This piece is the body and lower handle of a hand potato ricer; 100,000 are needed a year. Heights are from the bottom of the cup, distances from its axis. The cup, 85 mm outside, must lift out upward; at 49 mm height its wall flares at 50 degrees from the axis to a 93 mm rim. The upper lever, 20 mm wide, hinges 55 mm in front of the axis at 56.5 mm height, on a rivet with a 5 mm shank and a 4 mm tail that is set in the far wall. When closed, the lever's end reaches 6 mm ahead of the hinge and 17.5 mm above it; it must stop at 130 degrees open. Fingers pull up with 150 N, 150 mm behind the axis, while the cup pushes down with 560 N and the hinge pulls up with 410 N. It meets hot food, fruit acid and dishwashers.

Three jobs have to hang together: carry the cup, hold the hinge and fill the hand. I make them one pressing of 304 stainless steel, because welds would fall at the loaded necks between ring and handle. A slotted blank is pressed to a channel and its slot spread into a ring.

The squeeze twists those necks, so the sheet is 1.9 mm, and a fluted rib 2.2 mm high runs round the ring and through them. The bore is 85.4 mm: at 0.2 mm a side, the cup's flare props the ring.

The ears stand 20.6 mm apart inside, 0.3 mm clear of the lever on each side, with holes of 5.2 and 4.1 mm for shank and tail. Below them the nose narrows to 16 mm, and this step catches the opened lever. A tab reaches down beside the cup to steady it. The handle widens from 14 to 32 mm and has four finger scallops underneath.

CAD program (CadQuery, mm):

```python
"""Frame."""

from math import asin, cos, degrees, hypot, radians, tan
import cadquery as cq

FRAME_T = 1.9
PLAY = 0.3  # a side, between pressings that move on each other
HINGE = (-55, 56.5)
NOSE_X, EAR_BACK, EAR_R, NOTCH_R = -61, -47.5, 6, 2.5
TAIL_D = 4
RIVET_D = 5
SHANK_HOLE, TAIL_HOLE = RIVET_D + 0.2, TAIL_D + 0.1
CUP_D = 85
CUP_H = 51.5
RIM_D = 93
CUP_T = 0.61
FLARE_ANGLE = 50
LIP_R = 0.8
LIP = (RIM_D / 2 - CUP_T, CUP_H - CUP_T - LIP_R + LIP_R / tan(radians(FLARE_ANGLE / 2)))
FLARE_Z = LIP[1] - (LIP[0] - CUP_D / 2) / tan(radians(FLARE_ANGLE))
LEVER_W = 20
RING_PLAY = 0.2  # a side, round the cup
RING_R, RING_LOW, NECK_R = CUP_D / 2 + RING_PLAY + FRAME_T, 24, 4.5
RING_TOP = FLARE_Z + RING_PLAY / tan(radians(FLARE_ANGLE))  # meets the cup's flare
RIB_Z, RIB_W, RIB_R, GUSSET_R = 35, 19.5, 6, 7.5
RIB_H, FLUTE_DEPTH = 2.2, 1.2
FLUTE_R, FLUTE_ARC = 2.5, 48
WEDGE, WEDGE_W = [(76, 10.2, 32.5), (81, 8.3, 32)], 12.5  # x, y, z of the crest near its tip, and where it has sunk into the wall
EAR_W = LEVER_W + 2 * (PLAY + FRAME_T)
NOSE_W, NOSE_LOW, NOSE_STEP = 16, 24.5, (43.4, 40.5)  # the step stops the open lever
NOSE_R, STEP_RADII = 7.5, [3.8, 4.8]
TAB_LOW, TAB_R = 13, 2
TAB = [(20, RING_LOW), (7, 19), (7, TAB_LOW)]  # y, z
DART_R, DART_AT = 6.5, (39.5, 0, 21)
HANDLE = [(38, 21.6, 14, 6.5), (46, 21.3, 14, 6.5), (56, 21, 14, 6.5), (68, 20.7, 15.5, 7.2), (80, 20.5, 18.5, 8.7), (93, 20.3, 21.5, 10.2),
          (106, 20, 24.5, 11.7), (119, 19.6, 27, 13), (132, 19.3, 29, 14), (144, 19, 30.5, 14.7), (155, 18.6, 31.5, 15.2),
          (165, 18.5, 32, 15.5), (174, 19.4, 32, 15.5), (182, 21.8, 32, 15.5), (190, 26.4, 32, 15.5)]  # widths
HANDLE_EDGE = [(44, RING_TOP), (58, 44), (80, 39.3), (124, 34.8), (160, 30.4), (187, 25.5)]  # level with the ring as far as the cup's flare bears
SCALLOPS, SCALLOP_R, SCALLOP_AT, SCALLOP_PITCH = 4, 22, cq.Vector(88.5, 0, 21.9), cq.Vector(19.5, 0, -0.2)


def channel(sections, way, inset):
    """Solid form of a handle that opens upward (way 1) or downward (-1), inset from its outer face."""
    depth = 80
    wires = []
    for before, (x, z, width, r), after in zip([sections[0], *sections], sections, [*sections[1:], sections[-1]]):
        slope = (after[1] - before[1]) / (after[0] - before[0])
        plane = cq.Workplane("YZ", origin=(x, 0, z + way * (depth / 2 + inset * hypot(1, slope)))).plane
        [face] = cq.Sketch().rect(width - 2 * inset, depth).vertices().fillet(r - inset)
        wires.append(face.outerWire().moved(plane.location))
    return cq.Workplane(obj=cq.Solid.makeLoft(wires))


def both_sides(half):
    return [*half, *[(-u, v) for u, v in reversed(half)]]


def rib(inset):
    """A broad rib round the ring, fluted along each side. It bridges the necks and ends as a wedge on each wall of the handle."""
    ring, wall, turn = RING_R + RIB_H - RIB_R, HANDLE[0][2] / 2 + RIB_H - RIB_R, GUSSET_R + RIB_R
    start, flute = degrees(asin((wall + turn) / (ring + turn))), RING_R + RIB_H - FLUTE_DEPTH + FLUTE_R
    neck_x = (ring + turn) * cos(radians(start))

    def section(x, y, z, width):
        r, top = RIB_R - inset, width / 2 - inset
        mid = r * cos(radians(45))
        return (
            cq.Workplane("YZ", origin=(x, y - RIB_R, z))
            .moveTo(0, -top)
            .threePointArc((mid, r - top - mid), (r, r - top))
            .lineTo(r, top - r)
            .threePointArc((mid, top - r + mid), (0, top))
            .close()
        )

    root, tip = section(neck_x, wall + RIB_R, RIB_Z, RIB_W), [section(*crest, WEDGE_W) for crest in WEDGE]
    wedge = cq.Solid.makeLoft([s.val() for s in [root, *tip]], True)
    gusset = root.revolve(90 - start, (turn, 0, 0), (turn, -1, 0))
    arc = (
        section(0, ring + RIB_R, RIB_Z, RIB_W)
        .revolve(180 - start, (-ring, 0, 0), (-ring, 1, 0))
        .rotate((0, 0, 0), (0, 0, 1), start - 90)
    )
    groove = (
        cq.Workplane("XZ")
        .moveTo(flute, RIB_Z)
        .circle(FLUTE_R + inset)
        .revolve(2 * FLUTE_ARC, (0, 0, 0), (0, 1, 0))
        .rotate((0, 0, 0), (0, 0, 1), 90 - FLUTE_ARC)
    )
    groove_ends = (
        cq.Workplane("XY", origin=(0, 0, RIB_Z))
        .polarArray(flute, 90 - FLUTE_ARC, 2 * FLUTE_ARC, 2)
        .sphere(FLUTE_R + inset)
    )
    return arc.union(gusset).union(cq.Workplane(obj=wedge)).cut(groove).cut(groove_ends).mirror("XZ", union=True)


def scallops(inset):
    centres = [SCALLOP_AT + SCALLOP_PITCH * k for k in range(SCALLOPS)]
    return (
        cq.Workplane("XZ")
        .pushPoints([(c.x, c.z - SCALLOP_R) for c in centres])
        .cylinder(CUP_D, SCALLOP_R + inset)
    )


def nose(inset):
    half = [(EAR_W / 2, 95), (EAR_W / 2, NOSE_STEP[0]), (NOSE_W / 2, NOSE_STEP[1]), (NOSE_W / 2, NOSE_LOW)]
    points = [cq.Vector(NOSE_X - 2, y, z) for y, z in both_sides(half)]
    face = cq.Face.makeFromWires(cq.Wire.makePolygon(points, close=True))
    for z, r in zip([*NOSE_STEP, NOSE_LOW], [*STEP_RADII, NOSE_R]):
        face = face.fillet2D(r, [v for v in face.Vertices() if abs(v.Z - z) < 1e-4])
    walls = face.outerWire()
    if inset:
        walls = walls.offset2D(-inset, "arc")[0]
    return cq.Workplane(obj=cq.Solid.extrudeLinear(walls, [], cq.Vector(RING_R, 0, 0)))


def frame_form(inset, beaded):
    """Nose, ring and handle as one solid: the frame's outer face, or its inner one if inset by a sheet."""
    form = (
        cq.Workplane("XY", origin=(0, 0, 50))
        .cylinder(115, RING_R - inset)
        .union(nose(inset))
        .union(channel(HANDLE, 1, inset))
    )
    ring = max(form.faces("%CYLINDER").vals(), key=lambda f: f.Area())
    necks = [e for e in ring.Edges() if e.Length() < CUP_D and e.Center().z > TAB_LOW]
    form = form.newObject(necks).fillet(NECK_R + inset)
    form = form.cut(scallops(inset))
    # stiffens the tab
    dart = cq.Workplane(cq.Plane(DART_AT, (-1, 0, 0), (0, 0, 1))).sphere(DART_R - inset)
    form = form.union(dart)
    if beaded:
        form = form.union(rib(inset))
    return form


beaded = True

ear_top, tip = HINGE[1] + EAR_R, HANDLE_EDGE[-1]
side = (
    cq.Workplane("XZ", origin=(0, CUP_D, 0))
    .polyline([tip, (tip[0], 0), (0, 0), (0, RING_LOW), (NOSE_X, RING_LOW), (NOSE_X, ear_top), (EAR_BACK, ear_top), (EAR_BACK, RING_TOP), HANDLE_EDGE[0]])
    .spline(HANDLE_EDGE[1:], includeCurrent=True)
    .close()
    .extrude(2 * CUP_D)
    .edges("|Y and >Z")
    .fillet(EAR_R)
    .edges(cq.selectors.NearestToPointSelector((EAR_BACK, 0, RING_TOP)))
    .fillet(NOTCH_R)
)
# the ring's lower edge, and the tab beside the cup
under = (
    cq.Workplane("YZ")
    .polyline(both_sides([(CUP_D, -5), (CUP_D, RING_LOW), *TAB]))
    .close()
    .extrude(RING_R + NECK_R + 1)
    .edges("|X")
    .fillet(TAB_R)
)
frame = frame_form(0, beaded).cut(frame_form(FRAME_T, beaded)).intersect(side).cut(under)
for hole, way in ((SHANK_HOLE, -1), (TAIL_HOLE, 1)):
    frame = frame.cut(cq.Workplane("XZ").moveTo(*HINGE).circle(hole / 2).extrude(way * EAR_W))

result = frame
```
